Holder for a photoelectric sensor that looks up between two conveyor rollers and sees the bottom board of a pallet. Positions are from the inner face of the conveyor's side plate and from the floor.

1. The sensor has an M12 x 1 barrel with one lock nut. Its axis is vertical, 90 mm from the side plate, and its seat is at 285 mm.
2. The rollers are 89 mm in diameter with their axes at 290.5 mm. At the tightest place, on the wrapper's turntable, they stand 125 mm apart, which leaves a gap of 36 mm. Beside one of the two lugs there, one roller is the chain's tail roller: to tension the chain it slides in a slot, 12 mm each way from that place.
3. A drive chain runs along the side plate, 25 mm from it. The space between its two runs is free from 260 to 321 mm.
4. The load is the sensor's own 30 g and the odd knock.
5. Yearly quantity: 84. Six of them stand upright on a film carriage instead and hold a photocell with the same thread.

A flat tongue passes both obstacles. It leaves the side plate horizontally, goes between the two runs of the chain, and ends between the rollers.

Its width comes from the 36 mm roller gap: 30 mm leaves 3 mm on each side. Beside the turntable's tail roller that is not enough for the whole slot: pushed fully inward, the roller would run about 9 mm into the lug. The chain there must be of a length that keeps this roller at the middle of its slot or further out. Its length is 105 mm, so 15 mm of plate remains beyond the sensor's axis.

I cut it by laser from 6.35 mm S235. With its top at 285 mm it lies well inside the free height between the chain runs. The thickness gives six turns of M12 x 1 thread, so the sensor screws straight into the lug and its single nut locks it. It also makes a tongue that does not shake.

The plain end is welded to the side plate. The corners are rounded to 2 mm.

CAD program (CadQuery, mm):

```python
"""Sensor lug. y = 0 is the inner face of the side plate; z = 0 is the lug's underside, 278.65 mm above the floor on a conveyor."""

import cadquery as cq

GAUGE = 6.35

EYE_Y = 90
EYE_LUG_W = 30

thickness = GAUGE
hole_d = 12
corner = 2

length = EYE_Y + EYE_LUG_W / 2

result = (
    cq.Workplane("XY")
    .box(EYE_LUG_W, length, thickness, centered=(True, False, False))
    .edges("|Z")
    .fillet(corner)
    .cut(cq.Workplane("XY").center(0, EYE_Y).circle(hole_d / 2).extrude(thickness))
)
```
